- Gloss black cover for the front, outer and rear sides of a robot's left upper arm.
- Datum: the shoulder axis, arm hanging; x rearward, y toward the body, z up. The elbow is at z = −295.
- Fixing: a block with its rear face at x = 35 mm, M4 threads at y = 0, z = −85 and −225.
- A 46 mm air cylinder swings inside, down to z = −167; its front bulges to x = −67 at y = 0.
- At full bend the forearm's lever, with parts out to y = −33, rises to z = −244 near x = −28. The forearm plates' upper edge then crosses x = −69 at z = −229.
- A clip for air tubes needs an M4 hole in the front at y = −16, z = −73.
- 5 a year; visitors touch it.

The cover wraps three sides and stays open toward the body. I cut it flat from 3 mm black ABS and bend it warm over a form, with two 12 mm inside radii.

The rear wall sits on the block at x = 35, on two M4 screws. The outer wall's inside face is at y = −34, 1 mm outside the lever's furthest parts. The front wall's inside face is at x = −66, but the cylinder bulges to −67 in the middle. So that wall is only a lip that ends at y = −11, where the cylinder's curve has fallen back and leaves about 1.5 mm.

The lower edge is stepped, because a finger needs 25 mm to the bent forearm (ISO 13854). The front ends at z = −200. The outer wall's edge slopes from there to z = −215 at x = −28, runs level to about x = 6 and drops to the rear bend. Only the rear wall and its bend go on down, to z = −245, past the lower screw. That leaves at least 27 mm to the forearm at full bend. A front down to z = −214 would leave only 14 mm. An outer wall down to −250 would hide the lever's end, but the lever and the forearm plates would rise past its lower edge, 1 to 5 mm inside it, and shear a finger hooked under it.

The short outer wall bares two traps that this cover can't close. At full bend the piston rod's lock nut rises to z = −202, about 5 mm under the cylinder's nose, and would crush a finger there. So I ask the cylinder's designer for another on the same pins, with a longer rod and a nose that ends at z = −176 or higher, which leaves at least 25 mm. Near the elbow, the forearm plate's upper edge closes past the upper arm plate's front edge, 1.5 mm outside it, and would shear a finger. So I ask the upper arm's designer for a clear shield on this side, like the one on the inner side: 65 mm in radius about the elbow, and cut to clear this cover's lower edge. The front wall is a third trap, and this cover's own. With the arm straight, its lip stands about 12 mm from the cylinder. As the elbow bends, the cylinder swings forward, closes that gap to about 1.5 mm and would crush a finger. So I must redraw the front, at least 25 mm clear of the cylinder's whole swing, before the cover is made. Until all three traps are cured, the elbow can still injure a visitor's finger.

CAD program (CadQuery, mm):

```python
"""Left arm cover."""

import cadquery as cq

CLEAR = {3: 3.4, 4: 4.5, 5: 5.5, 6: 6.6, 8: 9}  # clearance holes for M3 to M8 screws
ARM_COVER_SCREWS = (-85, -225)
BUNDLE = (-74, 15, -73)
BUNDLE_SCREW = -16
COVER_T, COVER_X, COVER_Y, COVER_Z = 3, (-69, 38), (-37, -11, 24), (-60, -200, -215, -245)  # COVER_Z: the top, then the lower edges of front, outer wall and rear


def make_left_arm_cover():
    """Its lower edge keeps more than a finger's 25 mm from the fully bent forearm."""
    (front, back), (outer, lip, inner), (top, high, middle, low) = COVER_X, COVER_Y, COVER_Z
    r = 12  # inner bend radius
    bend = r + COVER_T

    sheet = (
        cq.Workplane("XY", origin=(0, 0, low))
        .moveTo(front, lip)
        .lineTo(front, outer + bend)
        .tangentArcPoint((bend, -bend))
        .lineTo(back - bend, outer)
        .tangentArcPoint((bend, bend))
        .lineTo(back, inner)
        .lineTo(back - COVER_T, inner)
        .lineTo(back - COVER_T, outer + bend)
        .tangentArcPoint((-r, -r))
        .lineTo(front + bend, outer + COVER_T)
        .tangentArcPoint((-r, r))
        .lineTo(front + COVER_T, lip)
        .close()
        .extrude(top - low)
    )

    cutout = (
        cq.Workplane("XZ", origin=(0, inner, 0))
        .polyline([
            (front - 1, high),
            (front + 15, high),
            (front + 41, middle),
            (back - 32, middle),
            (back - 17, low),
            (front - 1, low - 1),
        ])
        .close()
        .extrude(inner - outer)
        .edges("|Y")
        .filter(lambda e: abs(e.Center().z - middle) < 0.01)
        .fillet(10)
    )

    rear_holes = (
        cq.Workplane("YZ", origin=(back, 0, 0))
        .pushPoints([(0, z) for z in ARM_COVER_SCREWS])
        .circle(CLEAR[4] / 2)
        .extrude(-COVER_T)
    )
    front_hole = (
        cq.Workplane("YZ", origin=(front, BUNDLE_SCREW, BUNDLE[2]))
        .circle(CLEAR[4] / 2)
        .extrude(COVER_T)
    )
    return sheet.cut(cutout).cut(rear_holes).cut(front_hole)


result = make_left_arm_cover()
```
